- Closes the open front of an earthed steel box that holds a 400 V transformer, low on a lathe's front, under the chip pan.
- Box: 310 wide and 328 high outside, 2 mm sheet, front edges all in one plane.
- Each upright side has two M4 threads, 10 mm behind the front edge, 50 and 210 mm above the bottom. Screws: M4 x 8 with button heads.
- The pan's floor is 12 mm above the box, the shop floor 32 mm below it.
- Coolant may drip and splash from above; boots may knock it.
- It must come off only with a tool, for service every few years.
- 120 a year.

The lid has to shed drips and stay stiff when kicked. A shallow tray that slips over the box does both, so I laser-cut it from 2 mm DC01, fold up all four edges, weld the corners and paint it.

Outside it is 315 x 333 mm. Across the width half a millimetre is free at each side, which the screws pull in. At 314 mm the flanges would lie against the box's sides with no play, and paint on both parts takes about 0.3 mm, so the lid wouldn't slip on. In height there is half a millimetre to spare at each end. The top flange rises only 2.5 mm above the box, inside the 12 mm under the pan.

The flanges are 22 mm deep. With the panel 2 mm off the box's edge they overlap it by 18 mm, so most water from above runs down outside the joint.

Four Ø4.5 holes in the side flanges match the threads. They lie 14 mm from the panel's face and are not centred in height, so the lid fits only one way up. The flanges run on until they meet, and all four corners are welded tight from outside and ground flush.

Flanges that stopped short of the corners would save the welding, but leave a notch of 5 x 5 mm at each, and coolant could reach the 400 V through the top two. It could also creep in along the 0.5 mm slit under the top flange. After painting, a self-adhesive strip of closed-cell foam, 10 x 3 mm, therefore goes round the inside of the panel, close against the flanges, where the box's edges squeeze it to 2 mm or less.

The screws also earth the lid. With paint all over, nothing sure would connect it to the box, though it covers 400 V parts. So I have the outside of the flanges masked before painting, 10 mm across round each hole, which leaves bare steel under the heads. The box's designer is asked to keep the paint out of its four M4 threads.

The part in build123d (millimetres):

```python
"""Supply box lid. The origin is the middle of the panel's outer face; y runs up, z toward the box."""

from math import dist
from build123d import *

CLEAR = {4: 4.5, 5: 5.5, 6: 6.6, 8: 9, 10: 11, 12: 13.5, 16: 17.5, 20: 22}
ADD = Mode.ADD
CUT = Mode.SUBTRACT
CENTRE = [(0, 0)]
WAYS = {"X": (1, 0, 0), "Y": (0, 1, 0), "Z": (0, 0, 1)}


def plane_at(axis, at):
    return {"X": Plane.YZ.offset(at), "Y": Plane.XZ.offset(-at), "Z": Plane.XY.offset(at)}[axis]


def outline(points):
    if sum(a[0] * b[1] - a[1] * b[0] for a, b in zip(points, [*points[1:], points[0]])) < 0:
        points = points[::-1]
    with BuildSketch(mode=Mode.PRIVATE) as sketch:
        Polygon(*[p[:2] for p in points], align=None)
        for radius in sorted({p[2] for p in points if len(p) > 2 and p[2]}):
            fillet([v for v in sketch.vertices() if any(p[2:] == (radius,) and dist(p[:2], (v.X, v.Y)) < 1e-4 for p in points)], radius)
    return sketch.sketch


def pad(sketch, axis, a, b, mode=ADD):
    extrude(plane_at(axis, min(a, b)) * sketch, abs(b - a), dir=WAYS[axis], mode=mode)


def prism(axis, a, b, points, mode=ADD):
    pad(outline(points), axis, a, b, mode)


def bosses(axis, a, b, d, places=CENTRE, mode=ADD):
    pad(discs(d, places), axis, a, b, mode)


def holes(axis, a, b, d, places=CENTRE):
    bosses(axis, a, b, d, places, CUT)


def discs(d, places=CENTRE):
    with BuildSketch(mode=Mode.PRIVATE) as sketch:
        with Locations(*places):
            Circle(d / 2)
    return sketch.sketch


def tray(width, height, depth, t):
    """A panel on z = 0 with its four edges folded up at a radius of t until they meet; the corners are welded shut."""
    for inward, mode in ((0, ADD), (t, CUT)):  # the outside, then the room within
        w, h = width / 2 - inward, height / 2 - inward
        with BuildPart(mode=Mode.PRIVATE) as shape:
            prism("Z", inward, depth, [(-w, -h), (w, -h), (w, h), (-w, h)])
            fillet(shape.edges().group_by(Axis.Z)[0], 2 * t - inward)
        add(shape.part, mode=mode)


SHEET = 2
PLAY = 0.5  # free at each side and end of the box, for paint and folding
SUPPLY_BOX_SIZE = (310, 256, 328)
SUPPLY_LID_Z = (50, 210)

with BuildPart() as p:
    width, _, height = SUPPLY_BOX_SIZE
    tray(width + 2 * (SHEET + PLAY), height + 2 * (SHEET + PLAY), 22, SHEET)
    holes("X", -width, width, CLEAR[4], [(z - height / 2, 14) for z in SUPPLY_LID_Z])  # bare of paint under the screws' heads, which earth the lid

result = p.part
```
